Four arms of a small quadcopter are clamped between its floor plate and this plate below them. Taking the craft's centre as datum, each arm is 14 mm wide and 4 mm thick, lies at 36.7° to the cross axis and ends 26.4 mm from the centre, measured along its own direction; two M3 screws come down through it at (±38.1, ±25.8) and (±27.3, ±17.7) and must find captive threads here. Screw heads in the floor plate at (±15.25, 7.25) and (±18, -5.5) must stay reachable with a key from below. In a hard landing each motor, 62 mm outboard of the inner screw, is pushed up with 43 N, and a crash can drive an arm inward. The craft stands on feet that reach 8 mm below the arms' underside, and nothing here may touch the ground. The yearly need is 400.

Captive threads settle the alloy: press nuts must make the metal flow into their undercuts, and 6061-T6 is soft enough. Eight 4.2 mm holes take them from below, so the screws pull them tighter into the plate.

The plate is milled from 5 mm and stepped. Its wings are 3 mm thick under the arms, and the full thickness in the middle leaves 2 mm shoulders 0.1 mm from the arms' ends. An arm driven inward meets a shoulder instead of loading only its screws.

In a landing the arm tips about the clamp's outer end, 43 mm from the motor, and its root presses down with about 43 × 43 / 25 = 74 N. That acts 6 mm beyond the inner screw and gives about 30 MPa in the wing.

A 42 by 19 mm window lets a key reach all four screw heads and takes out weight. The bars round it are still 3 to 3.5 mm wide.

The model, in CadQuery:

```python
"""Middle plate."""

from math import cos, radians, sin, tan
import cadquery as cq

MOTOR_X, MOTOR_Y = 77, 54.8  # 189 mm diagonal
MIDDLE_T = 5
ARM_ANGLE = 36.7
ARM_L = 82.6
PAD_R = 14.5
ARM_W = 14
ARM_ROOT = ARM_L - PAD_R  # from the motor
ARM_SCREWS = (48.5, 62)  # from the motor
EAR_END = 43
CORNER_R = 4.5
BLEND_R = 10
WING_T, ROOT_GAP, PRESS_NUT_HOLE = 3, 0.1, 4.2  # stepped for the arm roots
MIDDLE_WINDOW, MIDDLE_WAIST = (42, 19, 5), (24, 13)


def both(x, y):
    """A place and its mirror image on the craft's other side."""
    return [(x, y), (-x, y)]


def polar(r, angle, about=(0, 0)):
    return (about[0] + r * cos(radians(angle)), about[1] + r * sin(radians(angle)))


def on_arm(back, aside=0):
    """A place on the rear left arm: so far back from its motor, and so far to its rear side."""
    return polar(aside, ARM_ANGLE + 90, polar(-back, ARM_ANGLE, (MOTOR_X, MOTOR_Y)))


def four(x, y):
    return both(x, y) + both(x, -y)


def mirrored(side):
    return side + [(-x, y) for x, y in reversed(side)]


def meet(back, aside, x=None, y=None):
    """Where the arm's edge, so far aside of its axis, crosses a line of that x or y."""
    px, py = on_arm(back, aside)
    return (x, py + (x - px) * tan(radians(ARM_ANGLE))) if y is None else (px + (y - py) / tan(radians(ARM_ANGLE)), y)


def fore(corner):
    return (corner[0], -corner[1])


ARM_HOLES = [p for back in ARM_SCREWS for p in four(*on_arm(back))]
MOTORS = both(MOTOR_X, -MOTOR_Y) + both(MOTOR_X, MOTOR_Y)
ARM_TURNS = [-ARM_ANGLE, 180 + ARM_ANGLE, ARM_ANGLE, 180 - ARM_ANGLE]


def middle_outline():
    half = ARM_W / 2
    wing = [meet(EAR_END, -half, x=MIDDLE_WAIST[0]), on_arm(EAR_END, -half), on_arm(EAR_END, half),
            meet(EAR_END, half, y=MIDDLE_WAIST[1])]
    return mirrored([fore(c) for c in reversed(wing)] + wing)


def at_waist(edge):
    return abs(abs(edge.Center().y) - MIDDLE_WAIST[1]) < 1e-3


plate = (
    cq.Workplane("XY")
    .polyline(middle_outline())
    .close()
    .extrude(MIDDLE_T)
    .edges("|Z")
    .filter(lambda e: not at_waist(e))
    .fillet(CORNER_R)
    .edges("|Z")
    .filter(at_waist)
    .fillet(BLEND_R)
)

step = ARM_ROOT + ROOT_GAP
for (x, y), turn in zip(MOTORS, ARM_TURNS):  # the arm roots butt against these steps
    root = (
        cq.Workplane("XY")
        .box(2 * step, ARM_W + 6, MIDDLE_T, centered=(True, True, False))
        .rotate((0, 0, 0), (0, 0, 1), turn)
        .translate((x, y, WING_T))
    )
    plate = plate.cut(root)

holes = cq.Workplane("XY").pushPoints(ARM_HOLES).circle(PRESS_NUT_HOLE / 2).extrude(MIDDLE_T)

# a key reaches the screws above through this
window_l, window_w, window_r = MIDDLE_WINDOW
window = cq.Workplane("XY").rect(window_l, window_w).extrude(MIDDLE_T).edges("|Z").fillet(window_r)

result = plate.cut(holes).cut(window)
```
